- Turning plate between a slewing ring and a robot's column. Datum: slew axis and lower face, angles from X.
- Below: the ring's inner race, Ø295.9, with 18 M12 screws on Ø256 from 0°.
- Above: a 260 mm square column with twelve M10 screws from below, at (±120, ±120), (±98, ±120) and (±120, ±98), and Ø10 dowels at (0, ±120).
- At X 224: a gearbox and a bearing, both Ø110, with four M8 on Ø145 from 45°. Their pinion meshes with the ring.
- M12 oiler axle at radius 216, 26.25°. M12 x 1 switch at radius 271, -20°. Ø10 setting pin at radius 270, 205°.
- The ring's outer screws, on Ø336, need a key from above.
- A Ø90 cable hub passes the centre and is turned by its cross, 235.4 x 15.4 x 5.7 mm at ±45°, which lies on the race.
- A skirt hangs on six M5 on Ø588 from 30°.
- 6.7 kN m tipping. 60 a year.

Gear mesh decides how this plate is made. The ring's seat and the Ø110 bore set the 224 mm centre distance, so both are milled in one set-up. That is easy on a loose plate and awkward on one with a column welded to it, which is why the column is screwed on from below.

The blank is plasma-cut S235, Ø600, ground on top to 29.5 mm. A Ø296 recess, 1.5 mm deep, centres it on the race. The ring's M12 threads are blind. Tipping loads the worst ring screw with 4 × 6,700 / (18 × 0.256) = 5.8 kN.

The column's screw heads sink 11 mm into the underside. One dowel has a round hole and the other a slot, so small errors in spacing don't jam them.

A single Ø22 hole at radius 168 serves all the ring's outer screws, since slewing brings each beneath it. Crossed grooves, 16 mm wide, take the cable hub's cross, and the centre bore is Ø96.

CAD program (FreeCAD, mm):

```python
"""Turntable."""

import math
import FreeCAD as App
import Part
from FreeCAD import Vector

PITCH = {4: 0.7, 5: 0.8, 6: 1, 8: 1.25, 10: 1.5, 12: 1.75, 16: 2, 20: 2.5}  # ISO 261, coarse
CLEARANCE = {4: 4.5, 5: 5.5, 6: 6.6, 8: 9, 10: 11, 12: 13.5, 16: 17.5}  # ISO 273, medium
SINK = {4: 8, 5: 10, 6: 11, 8: 14, 10: 17.5, 12: 20}  # counterbores for ISO 4762
EASY = 0.02
SLOT_PLAY = 3  # the second dowel of a pair stands in a slot that is so much longer than wide
EDGE = 0.4  # cut edges that a hand meets and the mouths of counterbores are broken by so much, drawn or not; small cut pieces are tumbled
GROUND = 0.5  # what grinding takes off a plate's face or end
UP = Vector(0, 0, 1)


def polar(radius, angle):
    return radius * math.cos(math.radians(angle)), radius * math.sin(math.radians(angle))


def circle(count, diameter, start=0):
    return [polar(diameter / 2, start + 360 * k / count) for k in range(count)]


def grid(xs, ys):
    return [(x, y) for x in xs for y in ys]


def both(size, middle=0):
    return middle - size, middle + size


def tap_drill(size):
    return round((size - PITCH[size]) * 20) / 20


def holes(points, *steps, z=0):
    """Cutters that rise from height z, each made of coaxial steps (diameter, depth)."""
    cutters = []
    for x, y in points:
        cutter, *others = [Part.makeCylinder(diameter / 2, depth, Vector(x, y, z)) for diameter, depth in steps]
        if others:
            cutter = cutter.fuse(others).removeSplitter()
        cutters.append(cutter)
    return cutters


def slot(length, width, height, angle=0):
    """A slot of the given overall length, centred on the origin."""
    r = width / 2
    a = length / 2 - r
    outline = [
        Part.LineSegment(Vector(-a, -r, 0), Vector(a, -r, 0)),
        Part.Arc(Vector(a, -r, 0), Vector(a + r, 0, 0), Vector(a, r, 0)),
        Part.LineSegment(Vector(a, r, 0), Vector(-a, r, 0)),
        Part.Arc(Vector(-a, r, 0), Vector(-a - r, 0, 0), Vector(-a, -r, 0)),
    ]
    face = Part.Face(Part.Wire([curve.toShape() for curve in outline]))
    return face.extrude(UP * height).rotated(Vector(0, 0, 0), UP, angle)


REEL_D = 90
REEL_ARM = 236
REEL_ARM_W = 16
REEL_ARM_T = 6
MODULE = 4
RING_TEETH = 96
PINION_TEETH = 16
OILER_TEETH = 12
RING_RACE = 296
RING_OUTER_BOLTS, RING_INNER_BOLTS = circle(18, 336), circle(18, 256)
PINION_X = MODULE * (RING_TEETH + PINION_TEETH) / 2
SUPPORT_D = 110
OILER_ANGLE = 7 * 360 / RING_TEETH
OILER_AT = polar(MODULE * (RING_TEETH + OILER_TEETH) / 2, OILER_ANGLE)
DOG_R = 271
DOG_ANGLE = 160
SLEW_SWITCH_AT = polar(DOG_R, DOG_ANGLE - 180)
ZERO_PIN_AT = polar(270, 205)
TABLE_D, TABLE_PLATE, TABLE_RECESS, TABLE_BORE = 600, 30, 1.5, REEL_D + 6
TABLE_T = TABLE_PLATE - GROUND
SKIRT_D = TABLE_D
SKIRT_T = 12
SKIRT_BOLTS = circle(6, SKIRT_D - SKIRT_T, 30)
TABLE_SKIRT_HOLES = holes(SKIRT_BOLTS, (CLEARANCE[5], TABLE_T))
PLANET_PILOT = SUPPORT_D
PLANET_BOLTS = circle(4, 145, 45)
# A blind thread is drilled two pitches deeper.
TABLE_RING_THREADS = holes(RING_INNER_BOLTS, (12, 20), (tap_drill(12), 20 + 2 * PITCH[12]), z=TABLE_RECESS)
TABLE_GEARBOX_THREADS = holes([(PINION_X + x, y) for x, y in PLANET_BOLTS], (8, TABLE_T))
TABLE_KEYHOLE = holes([polar(RING_OUTER_BOLTS[0][0], 27)], (22, TABLE_T))  # slewing brings each of the ring's outer screws beneath it
TABLE_OILER_THREAD = holes([OILER_AT], (12, TABLE_T))
TABLE_SWITCH_THREAD = holes([SLEW_SWITCH_AT], (12, TABLE_T))
TABLE_ZERO = holes([ZERO_PIN_AT], (10, TABLE_T))
COLUMN = 260
WALL = 20
HALF = COLUMN / 2
MID_WALL = HALF - WALL / 2
FOOT_BOLT = 98
FOOT_BOLTS = grid(both(MID_WALL), both(MID_WALL)) + grid(both(FOOT_BOLT), both(MID_WALL)) + grid(both(MID_WALL), both(FOOT_BOLT))
TABLE_COLUMN_HOLES = holes(FOOT_BOLTS, (SINK[10], 11), (CLEARANCE[10], TABLE_T))
TABLE_DOWEL = holes([(0, -MID_WALL)], (10 + EASY, TABLE_T))
TABLE_SLOT = [slot(10 + EASY + SLOT_PLAY, 10 + EASY, TABLE_T, 90).translated(Vector(0, MID_WALL, 0))]

table = Part.makeCylinder(TABLE_D / 2, TABLE_T)
table = table.makeChamfer(EDGE, [e for e in table.Edges if e.BoundBox.ZMin > TABLE_T / 2])
table = table.cut(Part.makeCylinder(TABLE_BORE / 2, TABLE_T))
table = table.cut(Part.makeCylinder(RING_RACE / 2, TABLE_RECESS))
table = table.cut(Part.makeCylinder(PLANET_PILOT / 2, TABLE_T, Vector(PINION_X, 0, 0)))
for angle in both(45):  # the grooves that turn the cable hub
    table = table.cut(slot(REEL_ARM, REEL_ARM_W, TABLE_RECESS + REEL_ARM_T, angle))
for cutters in (TABLE_RING_THREADS, TABLE_GEARBOX_THREADS, TABLE_KEYHOLE, TABLE_OILER_THREAD, TABLE_SWITCH_THREAD, TABLE_ZERO, TABLE_COLUMN_HOLES, TABLE_DOWEL, TABLE_SLOT, TABLE_SKIRT_HOLES):
    table = table.cut(cutters)

result = table.removeSplitter()
Part.show(result)
```
